Please design the middle segment of a robot finger. It joins the finger's middle knuckle to the fingertip joint.

Datum: the knuckle's shoulder, 15.2 mm across. From it rises a spigot 11.96 mm in diameter and 4.5 mm long. A disc key, 12.9 mm in diameter and 2.28 thick, stops rotation. Its centre lies on the shoulder plane, 11.9 mm from the axis on the palm side.

The fingertip turns on a 2 mm m6 pin, 11.6 mm above the shoulder and square to the key's direction. Its tongue is 6.6 mm wide over the bush flanges and reaches 5.2 mm below the pin when straight. The tip bends about 65 degrees toward the palm; its band passes 6.2 mm from the pin. A flat link 1.52 thick runs up inside to the tongue.

Worst load at the pin: about 100 N pulling away from the knuckle and 55 N toward the back. Indoor use, 200 a year.

The segment is a short tube that ends in a fork, so I turn it from 6061 bar and mill the rest. A 12 mm bore fits the spigot with room for adhesive, and runs on up into the fork so that the link has a free way. Outside it continues the knuckle's 15.2 mm, which leaves a 1.6 mm wall.

The bond area is π x 12 x 4.5 = 170 mm², so 100 N shears it at only 0.6 MPa. The 55 N acts 9.35 mm above the bond's middle and tilts it with 514 N mm; over π x 6² x 4.5 = 509 mm³ that adds 1.0 MPa at most. The sum of 1.6 MPa is still little for a retaining compound. The key takes any twist. Its 2.4 mm slot is cut with a 13 mm disc cutter and goes 2.2 mm deep, through the wall, so that the key reaches the spigot.

The fork is 6.8 mm wide, 0.1 mm clear of each bush flange, and its floor lies 5.6 mm below the pin, 0.4 under the tongue. The cheeks are rounded toward the palm at 5.3 mm from the pin, so the tip's band clears them by 0.9 mm as it bends. The pin is pressed into 1.98 mm holes.

The part in CadQuery (millimetres):

```python
"""Palm-keyed segment.

z = 0 is the axis of the finger's middle joint, 12.9 mm below the knuckle's shoulder; x runs along the fingertip's pin, +y toward the palm.
"""

import math
import cadquery as cq

PIN_TIGHT = 1.98
LEAD_IN = 0.3
SECOND_L = 24.5
FORK_FLOOR = 5.6  # below the pin
BAND_R = 7.6
BAND_Z = (7.9, 12.9)
SPIGOT_D = 12
KEY_SAW = 13
KEY_DEPTH = 2.2
KEY_SEAT = 2.4
SECOND_R, SECOND_FORK, CHEEK_TOP = 7.55, 6.8, 5.3


def fork_outline(length, radius, low):
    """A second segment from the side: its cheeks are rounded toward the palm, where the tip's band swings past."""
    y, z = radius + 1, length - 7
    angle = math.atan2(z - length, y) + math.acos(CHEEK_TOP / math.hypot(y, z - length))
    return (
        cq.Workplane("YZ")
        .moveTo(-12, low)
        .lineTo(y, low)
        .lineTo(y, z)
        .lineTo(CHEEK_TOP * math.cos(angle), length + CHEEK_TOP * math.sin(angle))
        .tangentArcPoint((0, length + CHEEK_TOP), relative=False)
        .lineTo(-12, length + CHEEK_TOP)
        .close()
    )


SECOND_BORE_Z = SECOND_L - FORK_FLOOR + 0.3


def second_profile():
    low, top, bore = BAND_Z[1], SECOND_L + CHEEK_TOP, SPIGOT_D / 2
    return cq.Workplane("XZ").polyline([
        (bore + LEAD_IN, low),
        (BAND_R, low),
        (SECOND_R, top - 0.3),
        (SECOND_R - 0.3, top),
        (0, top),
        (0, SECOND_BORE_Z),
        (bore, SECOND_BORE_Z),
        (bore, low + LEAD_IN),
    ]).close()


key_side = 1

segment = second_profile().revolve(360, (0, 0, 0), (0, 1, 0))
segment = segment.intersect(fork_outline(SECOND_L, SECOND_R, BAND_Z[1] - 1).extrude(10, both=True))

fork_gap = (
    cq.Workplane("XY", origin=(0, 0, SECOND_L - FORK_FLOOR))
    .rect(SECOND_FORK, 20)
    .extrude(20)
)
segment = segment.cut(fork_gap)

# A reamed hole through the cheeks, with a lead-in at each mouth.
pin_hole = cq.Workplane("YZ", origin=(0, 0, SECOND_L)).circle(PIN_TIGHT / 2).extrude(15, both=True)
segment = segment.cut(pin_hole)
sink_r = PIN_TIGHT / 2 + LEAD_IN + 0.1
for side in (1, -1):
    sink = cq.Solid.makeCone(
        sink_r, 0, sink_r,
        pnt=cq.Vector(-side * (SECOND_R + 0.1), 0, SECOND_L),
        dir=cq.Vector(side, 0, 0),
    )
    segment = segment.cut(cq.Workplane(obj=sink))

key_seat = (
    cq.Workplane("YZ", origin=(-KEY_SEAT / 2, 0, 0))
    .moveTo(key_side * (BAND_R - KEY_DEPTH + KEY_SAW / 2), BAND_Z[1])
    .circle(KEY_SAW / 2)
    .extrude(KEY_SEAT)
)
segment = segment.cut(key_seat)

result = segment
```
